- Locates a rubber splash flap beside a scrubbing deck. A thumb screw 38 mm away clamps the flap; this piece stops it from turning and keeps it at its distance.
- Datum: the outer face of a stainless side plate, to which it is fixed permanently.
- The flap's 3 mm backing plate must rest 46 mm out from the datum. It has a 6.6 mm hole. The 4 mm rubber lies outside it, with a slot 6.6 mm wide.
- Nothing may stick out past the rubber.
- A flap that catches on a sill pulls with 100 N.
- The flap comes off by hand, often, and in the wet.
- Needed: 600 a year.

This is a stepped pin, so it is turned from bar, in stainless 304 because it is welded to a stainless plate and stays wet.

The body is 16 mm in diameter and 46 mm long; its shoulder is the stop for the backing plate. With 100 N at the flap the weld end sees 100 × 49.5 / 402 = 12 MPa.

The nose is 6.4 mm, 0.2 mm under the hole, so the flap slides on by hand and barely turns. It is 6 mm long: through the 3 mm plate and 3 mm into the rubber, ending 1 mm below the outer face. A 1 mm chamfer helps it find the hole.

The part in OpenSCAD (millimetres):

```openscad
// Flap pin. Its tip ends inside the rubber. z runs outward from the middle of the machine; the side plate's outer face, the datum, is at z = 350.

$fn = 96;

CLEAR = 6.6;  // ISO 273 clearance hole for M6
PLATE = 3;
SIDE_PLATE_Y = [345, 350];
FLAP_Y = 396;
BLADE = 4;

d = CLEAR - 0.2;
tip = FLAP_Y + PLATE + BLADE - 1;

// Revolves (diameter, z) corners about z.
module lathe(profile) {
    rotate_extrude()
        polygon([for (c = profile) [c[0] / 2, c[1]]]);
}

lathe([
    [0, SIDE_PLATE_Y[1]],
    [16, SIDE_PLATE_Y[1]],
    [16, FLAP_Y],
    [d, FLAP_Y],
    [d, tip - 1],
    [d - 2, tip],
    [0, tip]
]);
```
